An energy chain, 84 mm wide and 38 mm high, lies along the front of a gantry and rolls back over itself as the carriage moves. It needs a support that keeps it straight between two posts. The posts are 30 mm thick with their centres 790 mm apart, and each has two M5 threads 14 mm apart, 13 mm above the surface on which the chain lies.

The chain's centreline runs 52 mm in front of the posts. Its fixed bracket has two M4 threads 64 mm apart, 6 mm inward of one post's centre; half the gantries have it at the opposite end. A carriage passes 2 mm behind the posts' front plane. Chain and cables weigh about 4 kg. The site is a clean zone, and 40 a year are wanted.

A folded channel supports the chain, guides its sides and spans the posts in one piece. I cut it from 3 mm 304 sheet by laser and fold up both walls. Stainless steel needs no paint for the chain to rub off.

The channel is 820 mm long, flush with the posts' outer faces, and 100 mm wide outside. That leaves 94 mm inside for an 84 mm chain: 3 mm at the front and 7 mm at the back, where the heads of the post bolts stand 3.5 mm into the channel. The walls are 28 mm high, enough to hold the chain's lower half and to stiffen the span. The back wall lies flat on the posts, so nothing reaches into the carriage's path.

The holes for the chain's bracket are repeated at both ends, so one piece serves either hand.

CAD program (build123d, mm):

```python
"""Chain tray. Origin under its middle; the wall at +y lies on the posts."""

from build123d import *

Y = Vector(0, 1, 0)
Z = Vector(0, 0, 1)
FOOTED = (Align.CENTER, Align.CENTER, Align.MIN)


def pm(size, about=0):
    return about - size, about + size


def grid(xs, ys, zs):
    """Every point that the given values of x, y and z make."""
    xs, ys, zs = (v if isinstance(v, (tuple, list)) else (v,) for v in (xs, ys, zs))
    return [(x, y, z) for x in xs for y in ys for z in zs]


CLEAR = {3: 3.4, 4: 4.5, 5: 5.5, 6: 6.6, 8: 9, 10: 11, 16: 17.5}
POST_X = 395
POST_W = 66
TRAY_BOLT_X = pm(7)
TRAY_BOLT_Z = 501
TRAY_L, TRAY_W, TRAY_H, TRAY_T, TRAY_Z = 820, 100, 28, 3, 485
CHAIN_Y = -85
CHAIN_START = -355
CHAIN_FOOT_X = 34
FIXED_FEET_Y = pm(32)


def facing(at, way, across=None):
    """A place at a point, with its z along way."""
    return Plane(origin=at, x_dir=across, z_dir=way).location


def pegs(points, way, d, length, mode=Mode.ADD):
    with Locations(*[facing(p, way) for p in points]):
        Cylinder(d / 2, length, align=FOOTED, mode=mode)


def bores(points, way, d, depth):
    pegs(points, way, d, depth, Mode.SUBTRACT)


def outline(points, plane=Plane.XY, corners=(), radius=0):
    """A polygon, with the corners of those numbers rounded."""
    with BuildSketch() as sketch:
        Polygon(*points, align=None)
        if corners:
            fillet([sketch.vertices().sort_by_distance((*points[k], 0))[0] for k in corners], radius)
    return plane * sketch.sketch


def tray_feet(end):
    return grid(end * (CHAIN_START - CHAIN_FOOT_X), [CHAIN_Y + POST_W / 2 + TRAY_W / 2 + y for y in FIXED_FEET_Y], 0)


with BuildPart() as part:
    for inset, mode in ((0, Mode.ADD), (TRAY_T, Mode.SUBTRACT)):
        a = TRAY_W / 2 - inset
        section = outline([(-a, inset), (a, inset), (a, TRAY_H), (-a, TRAY_H)], Plane.YZ, (0, 1), 2 * TRAY_T - inset)
        extrude(section, TRAY_L / 2, both=True, mode=mode)
    bores([(p + x, TRAY_W / 2, TRAY_BOLT_Z - TRAY_Z) for p in pm(POST_X) for x in TRAY_BOLT_X], -Y, CLEAR[5], TRAY_T)
    bores(tray_feet(1) + tray_feet(-1), Z, CLEAR[4], TRAY_T)  # at both ends, so that it serves both gantries

result = part.part
```
